Each needle bearing in a robot's ankle sits in an open bore through a fork cheek. The outer end needs closing, to keep floor dirt out and to stop the 12 mm joint pin if it ever works loose.

- The bearing cup is 16 mm across and lies just below the cheek's flat outer face.
- Three M2.5 threads surround it, evenly spaced on a 21 mm circle and 4.5 mm deep.
- The narrowest cheek has a round end of 13 mm radius about the pin. Nothing may overhang it.
- At the tightest place there are 7 mm of free depth outside the cheek, screw heads included.
- A loose pin could push outward with the foot's full side force, 420 N.
- Indoor use near the floor, with scuffs and wet cleaning.
- 80 pieces a year.

A flat disc does the whole job, so it is laser-cut from 1.5 mm sheet and needs no tool. Stainless 304 stands wet cleaning and scuffs without a coating that could chip.

The disc is 26 mm across, the full width of the narrowest cheek, and covers the 16 mm bearing with 5 mm to spare all round. Three 2.7 mm holes on the 21 mm circle take M2.5 screws. With their 2.5 mm heads the stack is 4 mm high, inside the 7 mm available.

If a pin comes loose, 420 N spreads over three screws, 140 N each, which is little for M2.5. Tumbling takes off the cut edge's burr.

The model, in CadQuery:

```python
"""Ankle cap. One over each of an ankle's four bearings: it keeps the pin in, and dirt out of the needles."""

import cadquery as cq

CLEARANCE = {2: 2.2, 2.5: 2.7, 3: 3.4, 4: 4.5, 5: 5.5, 6: 6.6, 8: 9}
ANKLE_CAP_D, ANKLE_CAP_T, ANKLE_CAP_CIRCLE = 26, 1.5, 21

result = (
    cq.Workplane("XY")
    .circle(ANKLE_CAP_D / 2)
    .extrude(ANKLE_CAP_T)
    .polarArray(ANKLE_CAP_CIRCLE / 2, 30, 360, 3)
    .circle(CLEARANCE[2.5] / 2)
    .cutThruAll()
)
```
